Job: turn the push of an air cylinder into the swing of a pallet hook's shaft. The lever rides on a robot's gripper, where weight counts. 240 a year.

With the hooks hanging, measured from the shaft's centre:
- Shaft: 20 mm, with a 6 mm cross hole through its axis for locking the lever.
- Cylinder pin: 10 mm, 103 mm above and 33 mm toward the cylinder.
- The pin sits in a fork on the cylinder's rod, with a slot 12.6 mm wide. The slot is open to 42 mm behind the pin.
- The cylinder gives at most 480 N, up to 52 N m at the shaft, and works both ways.
- The shaft swings from 17° outward to 80° inward.
- The pin must turn freely; the lever must not turn on the shaft.

The fork's slot allows 12 mm of thickness with 0.3 mm free on each side, so the lever is a flat plate. It is cut by laser from 6061-T6, and its holes are then finished by drilling and reaming, because a laser-cut bore is too rough for a pin that turns.

The shaft's bore is reamed to 20 mm and the pin's to 10 mm. A 6 mm hole runs from edge to edge through the hub for a spring pin, which also passes through the shaft and locks the two.

That crossing is the weakest place. The hub is 44 mm wide there, but bore and cross hole leave little of it: 52 N m gives about 30 MPa. From the hub the lever narrows toward the cylinder's pin, as the moment falls. Tumbling rounds the edges, and anodising protects the surface.

CAD program (CadQuery, mm):

```python
"""Hook lever."""

import cadquery as cq

HOOK_SHAFT = 20
LEVER_T = 12
LEVER_PIN = (-33, 103)

lead = 0.4

x, y = LEVER_PIN

result = (
    cq.Workplane("XY")
    .polyline([(-22, -21), (22, -21), (22, 14), (x + 10, y + 13), (x - 15, y + 13), (-22, 10)])
    .close()
    .extrude(LEVER_T)
)
result = result.edges("|Z").edges(cq.selectors.BoxSelector((-30, 5, -1), (30, 20, LEVER_T + 1))).fillet(40)
result = result.edges("|Z").edges("<Y").fillet(17)
result = result.edges("|Z").edges(">Y").fillet(11)

# H7, with a lead-in
result = (
    result.faces(">Z")
    .workplane(origin=(0, 0, LEVER_T))
    .pushPoints([(0, 0)])
    .cskHole(HOOK_SHAFT, HOOK_SHAFT + 2 * lead, 90)
    .pushPoints([LEVER_PIN])
    .cskHole(10, 10 + 2 * lead, 90)
)

cross_hole = cq.Workplane("YZ", origin=(0, 0, LEVER_T / 2)).circle(6 / 2).extrude(25, both=True)
result = result.cut(cross_hole)
```
